Where a robot's tool flange comes out of the wrist, a small lip seal faces the hose. A guard is wanted that turns with the flange and keeps the jet off the lip. Measured back from the flange's front face, the first 4 mm of its 31.5 mm diameter must stay free for the tool. The wrist's fixed front face is at 7.5 mm, with a 39 mm opening, and the seal's face lies in that opening at 8 mm; neither may be touched. The flange is hard steel and turns at up to 133 rpm, many turns either way. No screw can be put into it here. Washing agents and water reach the part. 300 a year, one on each robot.

The space is a ring 3.5 mm long, from 4 to 7.5 mm behind the front face, and the part fills it. It ends level with the wrist's face, 0.5 mm in front of the seal. At 37 mm across it covers the lip, yet stays inside the 39 mm opening and can't rub on the fixed rim.

With no room for a screw, it is pressed on. The bore is 31.43 mm for a 31.5 mm flange. The stretch of 0.07 / 31.5 gives about 150 MPa in aluminium, a little over half of what 6061-T6 bears before it yields, so it grips and doesn't creep off.

It is turned from tube, which wastes little, and anodised against the washing agents, in red. The outer edges are broken 0.4 mm so that a wiping cloth doesn't catch.

The part in build123d (millimetres):

```python
"""Flange collar. z runs forward along the flange's axis from the wrist's centre: the flange's front face is at z = 85, the wrist's fixed face at z = 77.5."""

import math
from collections import namedtuple
from build123d import *

LEAD_IN = 0.5
INDEX_W, INDEX_DEPTH = 4, 2  # a slot's usual width and depth; the collar has no slot
PRESS = 0.07
PITCHES = {2.5: 0.45, 3: 0.5, 4: 0.7, 5: 0.8, 6: 1, 10: 1, 16: 1.5, 20: 1, 24: 1.5}
FLANGE_D = 31.5
COLLAR_D, COLLAR_X = 37, (77.5, 81)


def turned(profile, plane=Plane.XY):
    """A profile (diameter, z) turned about the plane's z."""
    with BuildPart() as part:
        with BuildSketch(Plane(plane.origin, x_dir=plane.x_dir, z_dir=-plane.y_dir)):
            Polygon(*[(d / 2, z) for d, z in profile], align=None)
        revolve(axis=Axis(plane.origin, plane.z_dir))
    return part.part


Bore = namedtuple("Bore", "plane steps")  # steps from the mouth inward: diameter, depth, and True for a lead-in
Holes = namedtuple("Holes", "plane spots d depth")  # drilled
Spots = namedtuple("Spots", "plane spots d")  # spot faces, which end in the plane
Slot = namedtuple("Slot", "plane a b depth w", defaults=[INDEX_DEPTH, INDEX_W])  # between two centres


def drill_depth(tapped):
    return tapped.depth if tapped.through else tapped.depth + 2 * PITCHES[tapped.m]


def bore_profile(steps):
    profile, z = [(0, 3)], 3
    for k, (d, depth, *lead) in enumerate(steps):
        if lead:
            profile += [(d + 2 * LEAD_IN, z), (d + 2 * LEAD_IN, 0)][:1 + (k == 0)] + [(d, min(z, 0) - LEAD_IN)]
        else:
            profile.append((d, z))
        profile.append((d, z := -depth))
    return [*profile, (0, z)]


def cuts(*features):
    """The solids that these features take away."""
    solids = []
    for f in features:
        if isinstance(f, Bore):
            solids.append(turned(bore_profile(f.steps), f.plane))
            continue
        if isinstance(f, Slot):
            with BuildPart() as slot:
                with BuildSketch(f.plane.offset(-f.depth)):
                    SlotCenterPoint(((f.a[0] + f.b[0]) / 2, (f.a[1] + f.b[1]) / 2), f.b, f.w)
                extrude(amount=f.depth + 2)
            solids.append(slot.part)
            continue
        if isinstance(f, Spots):
            profile = [(0, 0), (f.d, 0), (f.d, 5), (0, 5)]
        elif isinstance(f, Holes) or f.through:
            profile = [(0, 1), (f[2], 1), (f[2], -f.depth), (0, -f.depth)]
        else:
            core, end = f.m - PITCHES[f.m], -drill_depth(f)
            profile = [(0, 1), (f.m, 1), (f.m, -f.depth), (core, -f.depth), (core, end), (0, end - 0.18 * core)]
        tool = turned(profile)
        solids += [f.plane.location * Pos(x, y) * tool for x, y in f.spots]
    return solids


Round = namedtuple("Round", "start outside inside lead", defaults=[[], 0])  # lead: the length of a taper on the end, where it passes an O-ring
EDGE = 0.4
LEAD_ANGLE = 20
FLANGE_COLLAR = Round(COLLAR_X[0], [(COLLAR_D, COLLAR_X[1])], [(FLANGE_D - PRESS, COLLAR_X[1])])


def round_profile(piece):
    """Half the section as (diameter, z): the outside from its start, then back along the inside, with its edges broken."""
    def run(steps):
        starts = [piece.start, *(z for _, z in steps)]
        return [point for (d, z), z0 in zip(steps, starts) for point in ((d / 2, z0), (d / 2, z))]

    end = piece.outside[-1][1]
    inside = piece.inside if piece.inside and piece.inside[-1][1] == end else [*piece.inside, (0, end)]
    corners, profile = [complex(*p) for p in (*run(piece.outside), *run(inside)[::-1])], []
    for a, b, c in zip([corners[-1], *corners], corners, [*corners[1:], corners[0]]):
        size = min(EDGE, abs(b - a) / 2.5, abs(c - b) / 2.5)
        broken = ((c - b) / (b - a)).imag > 0 and b.real > 0 and size > 0.15
        if piece.lead and b == complex(piece.outside[-1][0] / 2, end):
            profile += [b - 1j * piece.lead, b - piece.lead * math.tan(math.radians(LEAD_ANGLE))]
            continue
        profile += [b + (a - b) / abs(a - b) * size, b + (c - b) / abs(c - b) * size] if broken else [b]
    return [(2 * p.real, p.imag) for p in profile]


def round_piece(piece, *features):
    with BuildPart() as part:
        with BuildSketch(Plane.XZ):
            Polygon(*[(d / 2, z) for d, z in round_profile(piece)], align=None)
        revolve(axis=Axis.Z)
        if features:
            add(cuts(*features), mode=Mode.SUBTRACT)
    return part.part


result = round_piece(FLANGE_COLLAR)
```
